- Joins a pneumatic cylinder's rod to the axle of a tensioning pulley that lies square to it.
- Datum: the axle's axis, and the axle's collar as level 0.
- Axle journal: 24.94 mm, ends at level 39.5; a 36 mm washer under an M10 screw clamps down on whatever sits there.
- Rod: its axis crosses the axle's at level 20. Its thread, M20 × 1.5, spans 37 to 77 mm from the axle's axis.
- A lock nut 10 mm thick must fit on the same thread.
- Push and pull up to 1.57 kN, slow, along the rod.
- Stone slurry and water. 30 a year.

Two holes at right angles in one small block do the job, so I mill it from 304 bar, which needs no paint on its fits.

The height is 40 mm, half a millimetre above the journal's end, so the washer clamps the block and not the axle. The rod thread then lies at mid height. The width is also 40 mm, which leaves 7.5 mm beside the 25 mm bore; 1.57 kN over the bore's 25 × 40 mm is under 2 MPa.

The threaded end stands 65 mm from the axle. That takes 28 mm of the rod's thread and leaves 12 mm outside for the 10 mm nut. The thread is 38 mm deep, so the rod can be screwed further in to adjust, though only by 2 mm, as the nut needs 10 of the 12 mm outside, and about 11 mm of metal remains between its drilled end and the axle bore. The free end reaches 22 mm past the axle with 12 mm corners.

The model, in build123d:

```python
"""Knuckle."""

import math
from collections import namedtuple
from build123d import *

def polar(r, angle, centre=(0, 0)):
    return centre[0] + r * math.cos(math.radians(angle)), centre[1] + r * math.sin(math.radians(angle))


def box(u0, u1, v0, v1, radius=0):
    return [(u0, v0, radius), (u1, v0, radius), (u1, v1, radius), (u0, v1, radius)]


LEAD = 0.8  # lead-in chamfers
PITCH = {3: 0.5, 4: 0.7, 5: 0.8, 6: 1, 8: 1.25, 10: 1.5, 12: 1.75, 16: 2, 20: 2.5, 24: 3}
AXLE_D = 25
KNUCKLE_L = 65
KNUCKLE_H = 40
UNIT = {"X": Vector(1, 0, 0), "Y": Vector(0, 1, 0), "Z": Vector(0, 0, 1)}
CUT, MIDDLE = Mode.SUBTRACT, ((0, 0),)


def point(axis, level, spot=(0, 0)):
    u, v = spot[:2]
    return Vector({"X": (level, u, v), "Y": (u, level, v), "Z": (u, v, level)}[axis])


def strokes(corners):
    """A closed outline as lines (from, to) and arcs (from, through, to)."""
    turns = []
    for before, corner, after in zip(corners[-1:] + corners[:-1], corners, corners[1:] + corners[:1]):
        here, size = Vector(*corner[:2]), corner[2] if len(corner) > 2 else 0
        back, on = (Vector(*before[:2]) - here).normalized(), (Vector(*after[:2]) - here).normalized()
        half = math.radians(back.get_angle(on)) / 2
        reach = size / math.tan(half) if size > 0 else -size
        crown = [here + (back + on).normalized() * (size / math.sin(half) - size)] if size > 0 else []
        turns.append([(p.X, p.Y) for p in ([here + back * reach, *crown, here + on * reach] if size else [here])])
    out = []
    for turn_, following in zip(turns, turns[1:] + turns[:1]):
        out += [turn_] * (len(turn_) > 1) + [[turn_[-1], following[0]]] * (math.dist(turn_[-1], following[0]) > 1e-5)
    return out


def face_of(corners, lay):
    return Face(Wire([(Edge.make_line if len(s) == 2 else Edge.make_three_point_arc)(*map(lay, s)) for s in strokes(corners)]))


def sketch(axis, level, corners):
    return face_of(corners, lambda spot: point(axis, level, spot))


def pad(axis, start, end, corners, edge=0, first_edge=0, mode=Mode.ADD):
    """Extrudes an outline from start to end, and rounds its rim at the end (edge) and at the start (first_edge)."""
    with BuildPart() as block:
        extrude(sketch(axis, start, corners), abs(end - start), dir=UNIT[axis] * math.copysign(1, end - start))
        for level, radius in ((end, edge), (start, first_edge)):
            if radius:
                fillet(block.faces().sort_by(getattr(Axis, axis))[-(level == max(start, end))].edges(), radius)
    add(block.part, mode=mode)


def revolved(axis, profile, spots):
    with BuildPart() as body:
        revolve(face_of(profile, lambda p: point(axis, p[1], polar(p[0], 263))), getattr(Axis, axis))
    return [Pos(point(axis, 0, spot)) * body.part.solid() for spot in spots]


Flat = namedtuple("Flat", "axis start end corners tilt", defaults=[0])
Bore = namedtuple("Bore", "axis start end d spots cored lead island tilt ramp", defaults=[MIDDLE, 0, 0, 0, 0, 45])
Tapped = namedtuple("Tapped", "axis start end d spots through pitch tilt", defaults=[MIDDLE, False, 0, 0])


def pitch_of(hole):
    return hole.pitch or PITCH[hole.d]


def tap_drill(hole):
    return round(hole.d - pitch_of(hole) + 0.001, 1)


def drilled_end(hole):
    return hole.end + (0 if hole.through else math.copysign(2.5 * pitch_of(hole), hole.end - hole.start))


def machine(cuts):
    """Takes the listed faces, seats and holes out of the piece that is being built."""
    chips = []
    for cut in cuts:
        inward, lean = math.copysign(1, cut.end - cut.start), Rot(0, cut.tilt, 0)
        if isinstance(cut, Flat):
            chips.append(lean * Solid.extrude(sketch(cut.axis, cut.start, cut.corners), UNIT[cut.axis] * (cut.end - cut.start)))
            continue
        r = cut.d / 2
        if isinstance(cut, Bore):
            mouth = [(r + cut.lead, cut.start), (r, cut.start + inward * cut.lead / math.tan(math.radians(cut.ramp)))] if cut.lead else [(r, cut.start)]
            profile = [(cut.island / 2, cut.start), *mouth, (r, cut.end), (cut.island / 2, cut.end)]
        elif isinstance(cut, Tapped) and not cut.through:
            profile = [(0, cut.start), (r, cut.start), (r, cut.end), (tap_drill(cut) / 2, cut.end), (tap_drill(cut) / 2, drilled_end(cut)), (0, drilled_end(cut))]
        else:
            profile = box(0, r, cut.start, cut.end)
        chips += [lean * hole for hole in revolved(cut.axis, profile, cut.spots)]
    if chips:
        add(chips, mode=CUT)


KNUCKLE = [(-KNUCKLE_L, -20, 2), (22, -20, 12), (22, 20, 12), (-KNUCKLE_L, 20, 2)]
KNUCKLE_CUTS = [Bore("Z", KNUCKLE_H, 0, AXLE_D, lead=LEAD), Tapped("X", -KNUCKLE_L, 38 - KNUCKLE_L, 20, [(0, KNUCKLE_H / 2)], pitch=1.5)]  # rod thread of ISO 15552
outline = KNUCKLE
thickness = KNUCKLE_H
cuts = KNUCKLE_CUTS

with BuildPart() as p:
    pad("Z", 0, thickness, outline)
    machine(cuts)

result = p.part
```
